- Holds a servo motor on the axis of a robot's elbow reducer and closes the reducer's oil room.
- Datum: the reducer's outer flange face, z = 0, with z towards the motor; mm.
- Reducer: flange 238 across with sixteen 11 mm holes on a 218 circle, first at 4°; spigot 197.9 across, 5 high; an O-ring of 199 × 3 in its face. The same M10 screws go on into the forearm. Gears, 182.5 across, turn up to z = −2.
- Motor face: z = 68. Spigot 130 × 3.5, four 11 mm holes on a 165 circle at 45°, flange 150 square; an O-ring of 136 × 3 in its face. A 42 mm pinion passes down the axis.
- Two oil pipes, M12 × 1.5 and 18 across, leave towards the motor at radius 86, at 90° and 270°.
- Load: a 20 kg motor with 50 N m of peak torque.
- Oil inside, 5 to 40 °C.
- 1,000 a year.

A ring with a wide flange and a hollow middle would waste much of a solid bar. It is therefore cast in A356-T6 round a core and turned all over, which keeps the motor in line with the reducer.

A recess of 198 mm, 6 mm deep, fits over the reducer's spigot. At the other end a 130 mm bore centres the motor. Between them the bore tapers from 180 to 130 mm. This leaves thick metal behind the motor's face for four M10 threads, 19 mm deep, and for the oil ports.

The flange is 238 mm across and 19 mm thick. The body above it is 194 mm, so the 20 mm hardened washers on the 218 mm circle clear it by 2 mm.

Each oil port is tapped in the motor's face and drilled on until it breaks into the taper. At radius 86 mm its pipe passes 2 mm outside the motor's flange.

CAD program (build123d, mm):

```python
"""Elbow bell."""

import math
from collections import namedtuple
from build123d import *

Holes = namedtuple("Holes", "side level at kind d depth head sink pitch", defaults=(0, 0, 0))  # kind: drill, blind, tap, ream, sunk or counterbored
Key = namedtuple("Key", "form width height length in_shaft in_hub")  # DIN 6885: form A has round ends, and form B square ones


def polar(radius, angle, centre=(0, 0)):
    return centre[0] + radius * math.cos(math.radians(angle)), centre[1] + radius * math.sin(math.radians(angle))


def ring(diameter, count, start=0, centre=(0, 0)):
    return [polar(diameter / 2, start + 360 * k / count, centre) for k in range(count)]


LEAD_IN = 0.5  # chamfer of bores, spigots and shaft ends
PITCH = {3: 0.5, 4: 0.7, 5: 0.8, 6: 1, 8: 1.25, 10: 1.5, 12: 1.75, 16: 2, 20: 2.5}
MAIN_KEY = Key("A", 8, 7, 25, 4, 3.3)
PLUG_D = 12
PLUG_PITCH = 1.5


def oil_ports(side, level, at, depth):
    return Holes(side, level, at, "tap", PLUG_D, depth, pitch=PLUG_PITCH)


Motor = namedtuple("Motor", "flange flange_t circle hole spigot seal body stator_l brake brake_l length shaft shaft_l key key_z socket_z socket_x")
MAIN_MOTOR = Motor(flange=150, flange_t=14, circle=165, hole=11, spigot=130, seal=136, body=140, stator_l=130, brake=106, brake_l=104, length=250,
                   shaft=28, shaft_l=42, key=MAIN_KEY, key_z=25, socket_z=-195, socket_x=20)
ELBOW_STOP_AT = -41
MOTOR_X = 32  # the motor's face, from the arm's middle plane
ELBOW_SEAT_X = -52
ELBOW_THREADS = Holes("+X", ELBOW_SEAT_X, ring(218, 16, ELBOW_STOP_AT + 22.5), "tap", 10, 20.5)
BELL_X = ELBOW_SEAT_X + 16
BELL_L, BELL_FLANGE = MOTOR_X - BELL_X, 19
ELBOW_BELL = [(238, 0), (238, BELL_FLANGE), (194, BELL_FLANGE), (194, BELL_L), (MAIN_MOTOR.spigot, BELL_L), (MAIN_MOTOR.spigot, 36), (180, 6), (198, 6), (198, 0)]
BELL_HOLES = Holes("+Z", BELL_FLANGE, ELBOW_THREADS.at, "drill", 11, BELL_FLANGE)
BELL_THREADS = Holes("+Z", BELL_L, ring(MAIN_MOTOR.circle, 4, 45), "tap", 10, 19)
BELL_OIL_PORTS = oil_ports("+Z", BELL_L, ring(172, 2, 90), 15)  # filler and drain of the elbow reducer
BELL_OIL_WAYS = Holes("+Z", BELL_L, BELL_OIL_PORTS.at, "drill", 8.5, BELL_L - 6)


def face(side, level, at=(0, 0)):
    """The plane of a face, with its z pointing out of the metal. A slanted face has a plane for its side."""
    if isinstance(side, Plane):
        return Plane(side.from_local_coords((*at, level)), side.x_dir, side.z_dir)
    way = 1 if side[0] == "+" else -1
    u, v = at
    if side[1] == "X":
        return Plane((level, u, v), (0, way, 0), (way, 0, 0))
    if side[1] == "Y":
        return Plane((u, level, v), (-way, 0, 0), (0, way, 0))
    return Plane((u, v, level), (1, 0, 0), (0, 0, way))


def round_body(axis, profile, at=(0, 0)):
    plane = face("+" + axis, 0, at)
    corners = [plane.from_local_coords((d / 2, 0, z)) for d, z, *_ in profile]
    half = Face(Wire.make_polygon(corners))
    for corner, (_, _, *radius) in zip(corners, profile):
        if radius:
            half = half.fillet_2d(radius[0], [half.vertices().sort_by_distance(corner)[0]])
    return Solid.revolve(half, 360, Axis(plane.origin, plane.z_dir))


def eased(profile, size=LEAD_IN):
    """A turned profile with its square outside corners chamfered."""
    points = [Vector(d / 2, z) for d, z, *_ in profile]
    sense = sum(a.cross(b).Z for a, b in zip(points, points[1:] + points[:1]))
    result = []
    for before, corner, after, (_, _, *radius) in zip(points[-1:] + points[:-1], points, points[1:] + points[:1], profile):
        come, go, ends = corner - before, after - corner, [corner]
        if not radius and corner.X > 3.9 and abs(come.X * come.Y) < 1e-9 and come.normalized().cross(go.normalized()).Z * math.copysign(1, sense) > 0.999:
            leg = min(size, 0.3 * come.length, 0.3 * go.length)
            ends = [corner - come.normalized() * leg, corner + go.normalized() * leg]
        result += [(round(2 * p.X, 4), round(p.Y, 4), *radius) for p in ends]
    return result


def turn(profile, size=LEAD_IN):
    with BuildSketch(Plane.XZ) as half:
        add(Face(Wire.make_polygon([(d / 2, z) for d, z, *_ in eased(profile, size)])))
        for d, z, radius in (corner for corner in profile if len(corner) > 2):
            fillet(half.vertices().sort_by_distance((d / 2, z))[0], radius)
    revolve(half.sketch, Axis.Z)


def cut(*solids):
    add(list(solids), mode=Mode.SUBTRACT)


def pitch_of(holes):
    return holes.pitch or PITCH[holes.d]


def pilot(holes):
    """Diameter and depth of the drilling that goes before a tap or reamer."""
    if holes.kind == "tap":
        return round(holes.d - pitch_of(holes) + 0.01, 1), holes.depth + 2 * pitch_of(holes)
    return round(holes.d - (0.2 if holes.d <= 13 else 0.5), 1), holes.depth + 0.55


def drill(*patterns):
    for holes in patterns:
        d, depth = holes.d, holes.depth
        if holes.kind in ("tap", "ream"):
            core, deep = pilot(holes)
            ledge = [(d, -deep)] if holes.kind == "ream" and d > 13 else [(d, -depth), (core, -depth)]  # large reamers run to the drill's depth
            wall = [(d, 0.5), *ledge, (core, -deep), (0, -deep - 0.3 * core)]
        elif holes.kind == "blind":
            wall = [(d, 0.5), (d, -depth), (0, -depth - 0.3 * d)]
        elif holes.kind == "sunk":
            wall = [(holes.head + 1, 0.5), (d, (d - holes.head) / 2), (d, -depth), (0, -depth)]
        elif holes.kind == "counterbored":
            wall = [(holes.head, 0.5), (holes.head, -holes.sink), (d, -holes.sink)] + [(d, -depth), (0, -depth)] * (d > 0)
        else:
            wall = [(d, 0.5), (d, -depth), (0, -depth)]
        tool = round_body("Z", [(0, 0.5), *wall])
        cut(*(face(holes.side, holes.level, at) * tool for at in holes.at))


with BuildPart() as bell:
    turn(ELBOW_BELL)
    drill(BELL_HOLES, BELL_THREADS, BELL_OIL_PORTS, BELL_OIL_WAYS)

result = bell.part
```
